In a small outrunner motor this piece joins the rotating steel ring, the shaft and the propeller. Heights z count from the motor's foot.

- Ring: bore 18.6 mm, outside 20 mm, top at z = 13.8; glued.
- Twelve magnets, 3.6 mm wide and 1.4 mm thick, line the ring up to z = 12.2, inner faces 7.7 mm from the axis. They need even spacing and a stop.
- Windings reach z = 13.5.
- Shaft: 2 mm, with a 2.02 mm head from z = 13.9 and a 1.6 mm nose ending at z = 20; pressed in.
- A 1 mm O-ring on a shim at z = 13.12 must be squeezed by about a fifth.
- Propeller: bore 5.0 mm, hub 7.2 mm high, seated at z = 16.5, under an M5 lock nut 6.8 mm high.
- 40,000 rpm, 49 mN m, 5 N upward. Cooling air must pass.
- 2,000 a year.

Everything here must share one axis at 40,000 rpm, so the cap is turned from 7075-T6 bar. Spigot, recess and shaft hole are cut in one chucking.

The underside is at z = 13.9. That clears the windings by 0.4 mm and squeezes the O-ring to 0.78 mm. An 18.56 mm spigot enters the ring with room for glue. Its lower edge is milled into a comb of twelve slots, 3.68 mm wide and 1.2 mm high, which space the magnets and stop them at z = 12.2.

The shaft hole is 2 mm and ends in a flat floor at z = 20, so the shaft's depth needs no gauge. Above a 9 mm seat, a 4.99 mm land centres the propeller; a thread alone would let it sit off centre. The M5 thread ends at z = 30.5, level with the nut. Its 3.8 mm relief lies above the shaft hole, in solid metal.

Three spokes, 2 mm wide, leave windows for air.

The part in build123d (millimetres):

```python
"""Bell cap. Spoked cap with the magnets' comb, the propeller's seat and the M5 stub; the shaft is pressed home in its reamed hole."""

from build123d import *

BELL_D = 20
CAP_UNDER = 13.9
STATOR_H = 7
STATOR_Z = 5.2
POLES = 12
MAGNET_W = 3.6
MAGNET_T = 1.4
RING_TOP = 13.8
RING_BORE = 18.6
SPIGOT_H, CAP_RECESS_D, CAP_RIM_TOP, SEAT_D, SEAT_Z = 2.8, 17, 14.8, 9, 16.5
COMB_SLOT_W, MAGNET_TOP = MAGNET_W + 0.08, STATOR_Z + STATOR_H  # the spigot ends in a comb that spaces and seats the magnets
CAP_SPOKES, CAP_SPOKE_W, CAP_WINDOW_R = 3, 2, (4.8, 8.4)
STUB_D = 5
STUB_TOP = 30.5
RELIEF_D = 3.8
RELIEF_Z = (21.6, 23.2)
STUB_LAND_D = 4.99  # centres the propeller's reamed bore
SHAFT_D = 2
SHAFT_TOP = 19
GLUE_PLAY, CHAMFER, THIN_CHAMFER, STUB_CHAMFER = 0.04, 0.3, 0.2, 0.6
REAMED_TO, PILOT_D, PILOT_TO = SHAFT_TOP + 0.3, 1.8, SHAFT_TOP + 1  # the shaft's hole in the cap


def turned(points):
    """The half section of a round piece, from r, z points."""
    with BuildSketch(Plane.XZ) as section:
        Polygon(*points, align=None)
    return section.sketch


def bell_windows():
    with BuildSketch() as windows:
        Circle(CAP_WINDOW_R[1])
        Circle(CAP_WINDOW_R[0], mode=Mode.SUBTRACT)
        with PolarLocations(BELL_D / 4, CAP_SPOKES):
            Rectangle(BELL_D / 2, CAP_SPOKE_W, mode=Mode.SUBTRACT)
        fillet(windows.vertices(), 1.3)
    return windows.sketch


def comb_slot():
    with BuildSketch() as slot:
        with Locations(((CAP_RECESS_D + RING_BORE) / 4, 0)):
            SlotCenterToCenter(MAGNET_T, COMB_SLOT_W)
    return slot.sketch


spigot, hole, land, stub, rim, c = (RING_BORE - GLUE_PLAY) / 2, SHAFT_D / 2, STUB_LAND_D / 2, STUB_D / 2, BELL_D / 2, CHAMFER
with BuildPart() as cap:
    revolve(turned([(0, PILOT_TO), (PILOT_D / 2, PILOT_TO), (PILOT_D / 2, REAMED_TO), (hole, REAMED_TO), (hole, CAP_UNDER),
                    (CAP_RECESS_D / 2, CAP_UNDER), (CAP_RECESS_D / 2, RING_TOP - SPIGOT_H), (spigot - THIN_CHAMFER, RING_TOP - SPIGOT_H),
                    (spigot, RING_TOP - SPIGOT_H + THIN_CHAMFER), (spigot, RING_TOP), (rim, RING_TOP), (rim, CAP_RIM_TOP - c), (rim - c, CAP_RIM_TOP),
                    (CAP_RECESS_D / 2, CAP_RIM_TOP), (SEAT_D / 2, SEAT_Z), (land, SEAT_Z), (land, RELIEF_Z[0]), (RELIEF_D / 2, RELIEF_Z[0]),
                    (RELIEF_D / 2, RELIEF_Z[1]), (stub, RELIEF_Z[1]), (stub, STUB_TOP - STUB_CHAMFER), (stub - STUB_CHAMFER, STUB_TOP),
                    (0, STUB_TOP)]), Axis.Z)
    extrude(bell_windows(), amount=SEAT_Z, mode=Mode.SUBTRACT)
    with BuildSketch():
        with PolarLocations(0, POLES):
            add(comb_slot())
    extrude(amount=MAGNET_TOP, mode=Mode.SUBTRACT)

result = cap.part
```
